Radiographers steer a motor-assisted X-ray head by a handle that reaches round in front of the collimator. I need that handle, 120 a year.

It is held at both ends in two pods. Each pod has a 28.4 mm bore, 85 mm deep; the bores are parallel, 362 mm apart, and their mouths are our zero. Two M5 screws come in square to each bore from behind, 30 and 68 mm inside the mouth. Behind the screws are force sensors good for 500 N, so take 500 N at the grip in any direction as the worst pull.

The collimator's face lies 60 mm behind the plane of the bores, and its knobs stand 11 mm out of that face. It is turned by hand, up to 45° to each side, about an axis 160 mm behind that plane; its corners then come within 23 mm of the plane. Its front end is 205 mm out from the mouths; stay inside that, so that the handle never meets the patient first. Gloved hands, daily disinfectant.

One bent tube does the job without joints to clean. I take 6063-T6, 28 mm outside, which fills the hand and slips into the 28.4 mm bores.

The wall is 6 mm, mainly for the screws: M5 threads cut straight into it get 6 mm of engagement, with no inserts. It is also strong enough. Even with the whole 500 N on one leg, the bending at the first screw hole is 500 N × √(208² + 28²) mm = 105 N m, which gives about 70 MPa.

The grip's centre line stands 178 mm out from the mouths and its outside 192 mm, within the 205 allowed. Bends of 70 mm radius leave 222 mm of straight grip, enough for two hands close together. They stretch the tube's outside by 14 / 70 = 20%, more than T6 takes, so it is bent in T4 and aged to T6 afterwards. Straight legs would leave fingers 60 − 14 − 11 = 35 mm over the collimator's knobs while it stands straight, but turned 45°, its corner would come within 23 − 14 = 9 mm of the grip and could trap them. So each leg has a bend of 10° away from the collimator, 20 mm outside its mouth. That brings the grip (178 − 20) × tan 10° = 28 mm forward, and leaves 9 + 28 = 37 mm at the corner and 35 + 28 = 63 mm over the knobs.

The legs go 84 mm into the pods. Dark paint hides wear.

CAD program (FreeCAD, mm):

```python
"""Head handle. The pods' mouths lie at x = -130, the grip toward -x; the screws come in from -z."""

import math

import FreeCAD as App
import Part
from FreeCAD import Vector

HANDLE_D, HANDLE_X, HANDLE_Z, HANDLE_R, HANDLE_END, HANDLE_SCREWS = 28, -308, 181, 70, -46, (-100, -62)


def lifted(points, z):
    return [Vector(*p, z) for p in points]


def holes(shape, d, points, way, depth):
    return shape.cut([Part.makeCylinder(d / 2, depth, p, way) for p in points])


def bent(path, r, d, wall=0):
    """Rod or tube along a path, with bends of radius r."""
    points = [Vector(*p) for p in path]
    edges = []
    start = points[0]
    for before, corner, after in zip(points, points[1:], points[2:]):
        u = (before - corner).normalize()
        v = (after - corner).normalize()
        half = u.getAngle(v) / 2
        setback = r / math.tan(half)
        bend_start = corner + u * setback
        bend_mid = corner + (u + v).normalize() * (r / math.sin(half) - r)
        bend_end = corner + v * setback
        edges.append(Part.LineSegment(start, bend_start).toShape())
        edges.append(Part.Arc(bend_start, bend_mid, bend_end).toShape())
        start = bend_end
    edges.append(Part.LineSegment(start, points[-1]).toShape())
    centre = Part.Wire(edges)

    def rod(radius):
        ring = Part.Wire([Part.makeCircle(radius, points[0], points[1] - points[0])])
        return centre.makePipeShell([ring], True, False)

    if wall:
        return rod(d / 2).cut(rod(d / 2 - wall))
    return rod(d / 2)


HANDLE_BOLTS = [(x, s * HANDLE_Z) for x in HANDLE_SCREWS for s in (-1, 1)]
HANDLE_KNEE, HANDLE_RISE = -150, 28  # each leg bends 10 degrees away from the collimator, which lies toward -z and could trap fingers
HANDLE_PATH = [(HANDLE_END, HANDLE_Z, 0), (HANDLE_KNEE, HANDLE_Z, 0), (HANDLE_X, HANDLE_Z, HANDLE_RISE),
               (HANDLE_X, -HANDLE_Z, HANDLE_RISE), (HANDLE_KNEE, -HANDLE_Z, 0), (HANDLE_END, -HANDLE_Z, 0)]
HANDLE_WALL = 6

part = bent(HANDLE_PATH, HANDLE_R, HANDLE_D, HANDLE_WALL)
part = holes(part, 5, lifted(HANDLE_BOLTS, -HANDLE_D / 2), Vector(0, 0, 1), HANDLE_WALL + 2)

result = part
Part.show(result)
```
